We need a buoyancy block inside a flooded float cover, next to a thruster duct and under the inner edge of a 15 kg valve box. It should lift at least 9 kg in sea water and stay sound at 15 m.

Datum: deck top z = 0, x outward from the duct's centre, y from the front posts.

- Another block ends at x = 204. Keep the space beyond x = 370 free, for trim.
- The cover's roof has its underside at z = 248.6 - 0.24x.
- Its front wall starts inside at y = 27 and leans back 32° from upright. A 12 mm thick pad sits on it at x = 240.
- Its rear wall starts at y = 605 and leans forward 32°. From x = 230 outward it cuts in, to y = 561 at x = 368.
- Two hoses need a 32 mm upright way at (232, 430).
- Two bosses, 26 mm across, hang under the roof at x = 310, y = 170 and 430. Their screws reach 9 mm below the skin.

Yearly need: 6.

Closed-cell PVC foam of 150 kg/m³ gives lift that a leak can't take away. At six a year I saw it from block: every face is flat, so no mould or contour milling is needed.

It runs from x = 205 to 368, and its top follows the roof with 0.1 mm for glue, so it props the skin under the box. The front starts at y = 44 and leans with the wall. That leaves (44 - 27) × cos 32° = 14 mm, enough for the 12 mm pad. The rear starts at y = 590, leans 32° and is skewed 14° to stay inside the cut corner.

The volume is about 11.9 litres, so the lift is 11.9 × (1.025 - 0.15) = 10.4 kg. A 32 mm hole takes the hoses and leaves 11 mm of foam beside it. Two pockets, 28 mm across and 15 mm deep, are drilled square to the roof and clear the bosses and screw ends.

The part in build123d (millimetres):

```python
"""Box core."""

from functools import cache
from math import hypot, radians, tan
from build123d import *

SKIN = 4.3
FLOAT_BACK = 610
FLOAT_H = 219
BOND = 0.1  # glue line
END_SLOPE = 80
ROOF_SLOPE = 13.5
ROOF_APEX = 253
CORE_FROM = 205
BOX_CORE_END, BOX_CORE_FRONTS, BOX_CORE_REAR = 368, ((44, 32, 0), (235, 32, 0)), (590, -32, -14)  # cuts: y at the inner foot, lean and skew in degrees; this block has the first front, a shorter one the second
BOX_X = 433
BOX_Y = 300
BOX_L = 270
BOX_W = 280
BOX_CORNER = 10
BOSS_POCKET = (28, 15)
BRUSH_HOSE_HOLE = (232, 430)
LIFT_HOSE_HOLE = (400, 455)
HOSE_WAYS = {32: BRUSH_HOSE_HOLE, 28: LIFT_HOSE_HOLE}  # by diameter, through float and deck; a hose's nut passes beside the other hose
UP, DOWN = (Align.CENTER, Align.CENTER, Align.MIN), (Align.CENTER, Align.CENTER, Align.MAX)
CUT = Mode.SUBTRACT


def grid(dx, dy, x=0, y=0):
    return [(x + a * dx / 2, y + b * dy / 2) for a in (-1, 1) for b in (-1, 1)]


ROOF = Pos(BOX_X, BOX_Y, ROOF_APEX - BOX_X * tan(radians(ROOF_SLOPE))) * Rot(0, ROOF_SLOPE, 0)
BOX_SCREWS = grid(BOX_L - 2 * BOX_CORNER, BOX_W - 2 * BOX_CORNER)


def rod(d, z0, z1, mode=Mode.ADD):
    with Locations((0, 0, min(z0, z1))):
        Cylinder(d / 2, abs(z1 - z0), align=UP, mode=mode)


def holes(places, d, depth):
    with Locations(*places):
        rod(d, 0, -depth, CUT)


def drilled(places, d, depth):
    """Blind holes that end in the drill's point."""
    holes(places, d, depth)
    with Locations(*[place * Pos(0, 0, -depth) for place in places]):
        Cone(0, d / 2, 0.3 * d, align=DOWN, mode=CUT)


def core_section(side, end, gap):
    """The corners, in x and z, of a core beside the duct: under the roof."""
    fall, lean = tan(radians(ROOF_SLOPE)), (side < 0) / tan(radians(END_SLOPE))
    apex = ROOF_APEX - (SKIN + gap) * hypot(1, fall)
    ridge = (end - apex * lean) / (1 - fall * lean)
    return [(side * x, z) for x, z in ((CORE_FROM, 0), (end, 0), (ridge, apex - ridge * fall), (CORE_FROM, apex - CORE_FROM * fall))]


def core(side, end, gap, cuts):
    with BuildSketch(Plane.XZ) as section:
        Polygon(*core_section(side, end, gap), align=None)
    extrude(section.sketch, FLOAT_BACK, dir=(0, 1, 0))
    for (y, lean, skew), keep in zip(cuts, (Keep.TOP, Keep.BOTTOM)):
        split(bisect_by=Plane((side * CORE_FROM, y, 0), z_dir=(-side * tan(radians(skew)), 1, -tan(radians(lean)))), keep=keep)


def boss_pockets(front):
    """The places of the bosses that lie over a box core with this front."""
    places = [ROOF * Pos(x, y, -SKIN) for x, y in BOX_SCREWS]
    return [p for p in places if p.position.X < BOX_CORE_END and p.position.Y > front[0] + p.position.Z * tan(radians(front[1]))]


@cache
def make_box_core(front=BOX_CORE_FRONTS[0]):
    """Bonded to the roof, it carries the valve box."""
    with BuildPart() as block:
        core(1, BOX_CORE_END, BOND, (front, BOX_CORE_REAR))
        holes([Pos(*BRUSH_HOSE_HOLE, FLOAT_H)], max(HOSE_WAYS), FLOAT_H)
        drilled(boss_pockets(front), *BOSS_POCKET)
    return block.part


result = make_box_core()
```
